- Hinged lid over the sample well of a benchtop spectrophotometer. It keeps room light out and lifts for loading.
- Datum: the hinge axis, a 4 mm rod. The case's middle is 0 sideways, and left is positive.
- Rod lugs on the case: 11 wide, centred at 8, 39, 151 and 179.
- The lid fills the case's outline from -4 to 227.5 sideways. The front is an arc, 276 ahead of the axis in the middle and 238 at the side.
- It continues the case's surface: a 23° slope, then a crown of radius 200 whose top is 10 above the axis. A trough up to 4 deep crosses the top from 21 ahead of the axis to 14 behind it, and the lid continues that too.
- The case's edge round the lid lies 133.5 below the axis from the front to 218 ahead of it. There it steps up to 89 below, then rises to 18 below at 43 ahead and 13 below at 24 ahead, where the case's own top goes on beside the hinge.
- Under the lid, the case lies 4.6 below the surface that the lid continues. The well's opening runs from 7 to 205 sideways and starts 38 ahead of the axis, measured at 115 below it. From there up its walls lean out by 1°, which puts its rear edge 36 ahead at the top. Behind it, as far as 188 to the left, the case drops to a floor 16 below the axis, with kerbs 4 high, which ends 14 behind the axis.
- Opens at least 100° with under 5 N at the front, stays open, and takes a 20 N push there.
- Wiped with 70% ethanol. 2,000 a year.

A large curved shell at 2,000 a year suits injection moulding, in flame-retardant ABS to match the case. The wall is 4 thick, which leaves 0.6 over the case. The leaf over the hinge is thinner, under the trough: about 3, and 2.6 at its rear edge.

A push on the open lid ends up at the hinge. Two ribs therefore run back along the well's sides, 15 deep below the wall, to a cross rib at the well's rear. Four knuckles, 3 thick, and five shorter ribs carry on from there. Each knuckle stands close beside a lug, so the rod is loaded mostly in shear. The knuckles are drilled in line at 4.1 after moulding, because a straight-pull mould can't form that bore.

For light, a rib 1.8 thick follows the well's edge, at least 1 inside it, and dips 3 below the case's surface. At the rear, where the case drops to the hinge's floor, the cross rib does this instead and reaches 4 below that floor. The inside is painted dark.

The top has a rounded hump and a shallow label recess, 0.5 deep.

CAD program (CadQuery, mm):

```python
"""Sample lid. x runs to the rear, y to the left and z up; the hinge axis is at x = 238, z = 220, and the case's middle at y = 0."""

import cadquery as cq
from math import cos, radians, sin, sqrt, tan

WALL = 3
DRAFT = 1
EDGE = 4
GAP = 0.6
COVE, ROOT, RIB_ROOT = 2, 1.5, 1  # inside radii: behind the case's rounded edges, between walls, at ribs, bosses and thin walls
HALF = 227.5
BOW = 38
FRONT_R = (HALF**2 + BOW**2) / (2 * BOW)
PART = 83
RAIL = 105
TOP = 230
SLOPE, CROWN_X, CROWN_R = 23, 240, 200
SEAM = 214
SPLIT = -4
TROUGH_X, TROUGH_HALF, TROUGH_FLOOR = 252, 203, [(212, 226.6), (232, 228.4), (262, 222.5)]
LID_WALL, LID_SEAT, LID_EDGE = 4, 86.5, [(20, 86.5), (22, 131), (195, 202), (SEAM, 207)]
HINGE_X = 238
HINGE_Z = 220
ROD = 4
LUGS = (8, 39, 151, 179)
LUG_W = 11
LEAF_END = 187
HINGE_FLOOR = 204
KNUCKLES = [y + side * (LUG_W / 2 + 1.5 + play) for y, side, play in zip(LUGS, (1, -1, 1, -1), (0.4, 0.4, 1.2, 1.2))]
KNUCKLE_BORE = ROD + 0.1
LEAF_RIBS = range(55, 136, 20)
LEAF_START, LEAF_TIP = 12, (TROUGH_X, 223.5)  # the leaf's underside leaves the crown at this slope, and runs to this point
HUMP_Y, HUMP_R, HUMP_NOSE, HUMP_SLOPE = 108, 48, (55, 189.5), 14
LID_RING = (20, 148)
BADGE = (30, 132, 212)  # recess for a label: top, from y, to y
WELL_INSET, WELL_X, WELL_Y = 22.5, 200, 7
KEYPAD_INSET = 15
FINE = 0.5

CONSOLE = TOP - CROWN_R + CROWN_R / cos(radians(SLOPE)) - CROWN_X * tan(radians(SLOPE))  # height of the sloping top at x = 0


def block(x0, x1, y0, y1, z0, z1, draft=0):
    """A box drawn from level z0 up to z1, narrowing on the way by the draft."""
    dx, dy, s = x1 - x0, y1 - y0, (z1 - z0) * tan(radians(draft))
    return cq.Workplane("XZ", origin=(x0, y1, z0)).wedge(dx, z1 - z0, dy, s, s, dx - s, dy - s, centered=False)


def bowed(t, x1, y0, y1, z0, z1, draft):
    """A drafted block behind the case's bowed front, which is inset by t at level z0."""
    r, h = FRONT_R - t, z1 - z0
    front = cq.Solid.makeCone(r, r - h * tan(radians(draft)), h, cq.Vector(FRONT_R - BOW, 0, z0), cq.Vector(0, 0, 1))
    return block(-90, x1, y0, y1, z0, z1, draft).intersect(front)


def distance(shape, point):
    return shape.distance(cq.Vertex.makeVertex(*point.toTuple()))


def inside_corners(body, width):
    """The sharp inside edges that are this long, and whose two faces are this wide."""
    hollow = []
    for edge in body.edges().filter(lambda e: e.Length() > width).vals():
        middle, along = edge.positionAt(0.5), edge.tangentAt(0.5)
        sides = []
        for face in edge.ancestors(body.val(), "Face").Faces():
            normal = face.normalAt(middle)
            way = normal.cross(along)
            way = min((way, way * -1), key=lambda v: distance(face, middle + v * (width / 2)))
            sides.append((face, normal, way))
        if sides[0][1].dot(sides[-1][2]) > 0.75 and all(
            distance(face, middle + way * k) < k / 15 for face, _, way in sides for k in (width / 2, width)
        ):
            hollow.append(edge)
    return hollow


def crown(t, leaf=False):
    """Under the lid's leaf, a tighter arc follows the trough."""

    def arc(slope):
        a = radians(90 + slope)
        return CROWN_X + (CROWN_R - t) * cos(a), TOP - CROWN_R + (CROWN_R - t) * sin(a)

    x, z = arc(SLOPE)
    x0, z0 = x - 250 * cos(radians(SLOPE)), z - 250 * sin(radians(SLOPE))
    profile = (
        cq.Workplane("XZ", origin=(0, 260, 0))
        .moveTo(x0, 0)
        .lineTo(x0, z0)
        .lineTo(x, z)
        .threePointArc(arc(SLOPE - 5), arc(LEAF_START if leaf else -30))
    )
    if leaf:
        profile = profile.tangentArcPoint(LEAF_TIP, relative=False)
    return (
        bowed(t, 300, t - HALF, HALF - t, PART, TOP + 5, DRAFT)
        .intersect(profile.vLineTo(0).close().extrude(520))
        .edges()
        .filter(lambda e: e.Center().z > PART + 1)
        .fillet(max(EDGE - t, COVE))
    )


def well(t):
    """The well's outline inset by t, drawn from the rail to the top."""
    r = FRONT_R - WELL_INSET - t
    y0, y1 = WELL_Y + t, HALF - WELL_INSET - t
    front = [(FRONT_R - BOW - sqrt(r**2 - y**2), y) for y in (y1, (y0 + y1) / 2, y0)]
    return (
        cq.Workplane(origin=(0, 0, RAIL))
        .moveTo(WELL_X - t, y0)
        .lineTo(WELL_X - t, y1)
        .lineTo(*front[0])
        .threePointArc(front[1], front[2])
        .close()
        .extrude(TOP - RAIL)
    )


def lid_skin(t, leaf=False):
    a = radians(HUMP_SLOPE)
    nose = cq.Plane(
        origin=(HUMP_NOSE[0], HUMP_Y, HUMP_NOSE[1]),
        xDir=(sin(a), 0, -cos(a)),
        normal=(cos(a), 0, sin(a)),
    )
    r, h = (260 - 2.3 * t) / 2, TOP - 138
    cone = cq.Solid.makeCone(r, r - h * tan(radians(30)), h, cq.Vector(HUMP_NOSE[0] + 100, HUMP_Y, 138), cq.Vector(0, 0, 1))
    hump = (
        cq.Workplane(nose)
        .workplane(offset=-40)
        .moveTo(HUMP_R, 0)
        .circle(HUMP_R - t)
        .extrude(185)
        .intersect(cone)
        .edges()
        .filter(lambda e: e.geomType() == "BSPLINE" and e.BoundingBox().zmax > 180)
        .fillet(6 - t)
    )
    body = crown(t, leaf)
    return (
        hump.union(body)
        .edges()
        .filter(lambda e: all(distance(s.val(), e.positionAt(0.5)) < 0.01 for s in (hump, body)))
        .fillet(COVE + t)  # the hump's foot
    )


trough = (
    cq.Workplane(origin=((SEAM + 3 + TROUGH_X) / 2, 0, TOP + 1))
    .placeSketch(
        cq.Sketch()
        .rect(TROUGH_X - SEAM - 3, 2 * TROUGH_HALF)
        .vertices("<X")
        .fillet(20)
        .reset()
        .vertices(">X")
        .fillet(12)
    )
    .extrude(-16, taper=5)
    .cut(
        cq.Workplane("XZ", origin=(0, 260, 0))
        .moveTo(TROUGH_FLOOR[0][0], 0)
        .lineTo(*TROUGH_FLOOR[0])
        .threePointArc(TROUGH_FLOOR[1], TROUGH_FLOOR[2])
        .vLineTo(0)
        .close()
        .extrude(520)
    )
)

# The room that the lid may fill, clear of the case round it
reach = (
    cq.Workplane("XZ", origin=(0, 300, 0))
    .polyline(
        [(-90, LID_SEAT - 5), (LID_EDGE[0][0] - 0.2, LID_SEAT - 5), *LID_EDGE[1:], (SEAM + 0.6, TOP + 50), (-90, TOP + 50)]
    )
    .close()
    .offset2D(-GAP, "intersection")
    .extrude(600)
    .intersect(block(-70, 300, SPLIT, 250, LID_SEAT, TOP + 20))
    .cut(block(SEAM - 1.6, 300, -20, 260, HINGE_Z - 20, 300, -FINE))  # room to swing
    .union(block(SEAM - 5, TROUGH_X - 5, SPLIT, LEAF_END, HINGE_Z, TOP + 5, DRAFT))
    .cut(block(-80, 300, -20, SPLIT + GAP, 0, 300))
)

lid = lid_skin(0).cut(trough).cut(lid_skin(LID_WALL, leaf=True)).intersect(reach)

inset = 1.5 * tan(radians(25))
badge = bowed(KEYPAD_INSET + inset, BADGE[0] - inset, BADGE[1] + inset, BADGE[2] - inset, -0.5, 1, -25)
lid = lid.cut(badge.rotate((0, 0, 0), (0, 1, 0), -SLOPE).translate((0, 0, CONSOLE)))

# Deep ribs at the well's sides and rear, with the knuckles and ribs behind them, carry a push on the open lid
core = crown(WALL)  # the ribs end within the skin
deep = crown(LID_WALL + 15)
for y in (WELL_Y + 1.9, HALF - WELL_INSET - 1.9):
    lid = lid.union(block(60, WELL_X - 0.5, y - 1, y + 1, 145, TOP, -FINE).intersect(core).cut(deep))
ribs = [(WELL_X - 2.2, WELL_X + 0.2, WELL_Y + 1.5, HALF - WELL_INSET - 1.5, HINGE_FLOOR - 4)]
ribs += [(WELL_X - 1, HINGE_X + 6, y - 1.5, y + 1.5, HINGE_Z - 5.5) for y in KNUCKLES]
ribs += [(WELL_X - 1, HINGE_X - 4, y - 1, y + 1, HINGE_Z - 5.5) for y in LEAF_RIBS]
for rib in ribs:
    lid = lid.union(block(*rib, TOP, -FINE).intersect(core))
lid = lid.newObject(inside_corners(lid, ROOT)).fillet(RIB_ROOT)

# A rib that dips into the well and traps light, and a ring inside it
ring = cq.Workplane(origin=(*LID_RING, RAIL)).circle(14 / 2).circle(10.4 / 2).extrude(TOP - RAIL)
shallow = crown(LID_WALL + GAP + WALL)
for rib in (well(1).cut(well(2.8)), ring):
    lid = lid.union(rib.intersect(core).cut(shallow))

lid = lid.cut(cq.Workplane("XZ", origin=(HINGE_X, 260, HINGE_Z)).circle(KNUCKLE_BORE / 2).extrude(520))

result = lid
```
